Design the lid that hides the wiring of a 1U patch panel. Installers take it off by hand, without tools. Positions are from the panel's centre (x), the front plate's rear face (y, rearward) and the bottom edge (z).

- Front plate: its top flange is 418 wide, reaches back to y 9 and lies between z 42.15 and 43.65. It can hold the lid's front edge down.
- Tray: 434 wide outside. Two tabs with M4 threads at x ±210.5, y 74, z 29.3 face up and rearward, tilted 22.5 degrees. The thumbscrews have 7 mm shoulders.
- Cables: 24, up to 8.5 mm across, leave rearward lying at z 11.8. They run 8 mm either side of x = ±16.8 and ±50.4, and of the same points shifted by ±140.
- Cable clamps, on an earth strip that reaches back to y 82.5, must be covered.

Stay within z 43.65 and a 450 mm rack opening. It carries no load beyond handling. 20,000 a year.

Nothing loads the lid but hands, so 1.0 mm galvanised steel is enough. It is 437 mm wide, which leaves 0.5 mm a side over the tray and fits the rack opening.

The front edge steps down 2 mm, to pass under the flange with 0.5 mm of play. That holds the front, and two thumbscrews hold the rear. The top runs flat to y 42, then falls at 22.5 degrees to lie on the tabs. The screw holes are 5 mm, so an M4 thread has 0.5 mm of play all round and the 7 mm shoulder still bears on the rim.

The rear wall stands at y 84, behind the clamps. Its 24 notches are 10 mm wide and reach up to z 22, while the largest cable tops out at 20.3.

At 20,000 a year a forming die pays: the blank gets its notches and corner slits flat, then one die steps the lip, folds the walls and pierces the screw holes, so they match the formed slope. Corners stay open with reliefs. Powder coated, screw seats masked.

The model, in CadQuery:

```python
"""Cover. Its y = 0 is the front plate's rear face, but y runs forward here: the brief's y 84 is -84."""

from math import cos, radians, sin, tan
import cadquery as cq

PANEL_H = 43.65
PITCH, GROUP_PITCH, PER_GROUP = 16.8, 140, 8
GROUPS = [-GROUP_PITCH, 0, GROUP_PITCH]
IN_GROUP = [(i - (PER_GROUP - 1) / 2) * PITCH for i in range(PER_GROUP)]
PORTS = [g + x for g in GROUPS for x in IN_GROUP]
CLAMPS = [x + PITCH / 2 for x in PORTS[::2]]
COVER_W, COVER_T, COVER_R, SEAM, RELIEF = 437, 1, 1, 0.2, 3
COVER_FRONT, FOLD_END, COVER_KNEE, COVER_REAR, SLOPE = -1.5, -40.5, -42, -84, 22.5
LIP_W, LIP_D, LIP_STEP, LIP_RAMP = 421, 8.5, 2, 45
HEEL_Y, HEEL_Z, SKIRT_Z = -69, 6.5, 13.5
NOTCH_W, NOTCH_TOP, CABLE_X = 10, 22, 8
THUMB_X, THUMB_DOWN, THUMB_HOLE = 210.5, 35, 5  # THUMB_DOWN: along the slope from the knee
WAIST_Z = 21.5
SLOPE_TOP = cq.Plane((0, COVER_KNEE, PANEL_H), xDir=(1, 0, 0), normal=(0, -sin(radians(SLOPE)), cos(radians(SLOPE))))


def across(y):
    """The upright plane at y, with x to the right and z up; it extrudes toward the rear."""
    return cq.Workplane("XZ", origin=(0, y, 0))


def on_slope(y, below):
    """The point (y, z) that lies so far below the cover's sloping face."""
    return y, PANEL_H + (y - COVER_KNEE) * tan(radians(SLOPE)) - below / cos(radians(SLOPE))


def edge_at(x, point):
    """Selector of the edge along x whose middle is at x and the point (y, z)."""
    return cq.selectors.NearestToPointSelector((x, *point))


def lip_form(below):
    """The step in the cover's front edge that goes under the plate's flange: its upper side."""
    grow = below * tan(radians(LIP_RAMP / 2))
    outline = (
        cq.Sketch()
        .rect(LIP_W + 2 * grow, 2 * (LIP_D + grow))
        .vertices()
        .fillet(1 + grow)
    )
    return (
        cq.Workplane("XY", origin=(0, COVER_FRONT, PANEL_H - below - LIP_STEP))
        .placeSketch(outline)
        .extrude(LIP_STEP, taper=LIP_RAMP - 90)
    )


stepped = True

edge, side = COVER_T + COVER_R, COVER_W / 2
rear = COVER_REAR + COVER_T + SEAM
slit = on_slope(COVER_KNEE - RELIEF - COVER_T, COVER_T + SEAM)

# flat top with its folds, and the end walls
hollow = (
    across(COVER_FRONT)
    .center(0, WAIST_Z)
    .rect(COVER_W - 2 * COVER_T, PANEL_H - COVER_T - WAIST_Z, centered=(True, False))
    .extrude(COVER_FRONT - FOLD_END)
    .edges("|Y and >Z")
    .fillet(COVER_R)
)
cover = (
    across(COVER_FRONT)
    .center(0, WAIST_Z)
    .rect(COVER_W, PANEL_H - WAIST_Z, centered=(True, False))
    .extrude(COVER_FRONT - FOLD_END)
    .edges("|Y and >Z")
    .fillet(edge)
    .cut(hollow)
)
wall_corner = on_slope(rear, COVER_T + SEAM)
for x in (side, COVER_T - side):
    wall = (
        cq.Workplane("YZ", origin=(x, 0, 0))
        .polyline([(COVER_FRONT, 0), (COVER_FRONT, PANEL_H - edge), (FOLD_END, PANEL_H - edge), (FOLD_END, slit[1]), slit,
                   wall_corner, (rear, HEEL_Z), (HEEL_Y, 0)])
        .close()
        .extrude(-COVER_T)
        .edges(edge_at(x - COVER_T / 2, wall_corner))
        .fillet(COVER_R - SEAM)
    )
    cover = cover.union(wall)

# slope and rear wall; the reliefs at the knee are square
knee_out, rear_out = (COVER_KNEE, PANEL_H), on_slope(COVER_REAR, 0)
knee_in = (COVER_KNEE + COVER_T * tan(radians(SLOPE / 2)), PANEL_H - COVER_T)
rear_in = on_slope(COVER_REAR + COVER_T, COVER_T)
slope = (
    cq.Workplane("YZ", origin=(-side, 0, 0))
    .polyline([(FOLD_END, PANEL_H), knee_out, rear_out, (COVER_REAR, SKIRT_Z),
               (COVER_REAR + COVER_T, SKIRT_Z), rear_in, knee_in, (FOLD_END, PANEL_H - COVER_T)])
    .close()
    .extrude(COVER_W)
    .edges(edge_at(0, knee_out) + edge_at(0, rear_out))
    .fillet(COVER_R + COVER_T)
    .edges(edge_at(0, knee_in) + edge_at(0, rear_in))
    .fillet(COVER_R)
)
reliefs = (
    cq.Workplane("XY", origin=(0, FOLD_END - RELIEF / 2, PANEL_H - edge))
    .pushPoints([(-side, 0), (side, 0)])
    .rect(2 * edge + 1, RELIEF)
    .extrude(edge)
)
notches = (
    across(COVER_REAR)
    .pushPoints([(x + k * CABLE_X, SKIRT_Z) for x in CLAMPS for k in (-1, 1)])
    .slot2D(2 * (NOTCH_TOP - SKIRT_Z), NOTCH_W, 90)
    .extrude(-COVER_T)
)
thumb_holes = (
    cq.Workplane(SLOPE_TOP)
    .workplane(offset=-2 * COVER_T)
    .pushPoints([(k * THUMB_X, -THUMB_DOWN) for k in (-1, 1)])
    .circle(THUMB_HOLE / 2)
    .extrude(4 * COVER_T)
)
cover = cover.union(slope).cut(reliefs).cut(notches).cut(thumb_holes)

if stepped:
    ahead = across(COVER_FRONT).rect(COVER_W, COVER_W).extrude(-2 * LIP_D)
    cover = cover.union(lip_form(COVER_T)).cut(lip_form(0)).cut(ahead)

result = cover
```
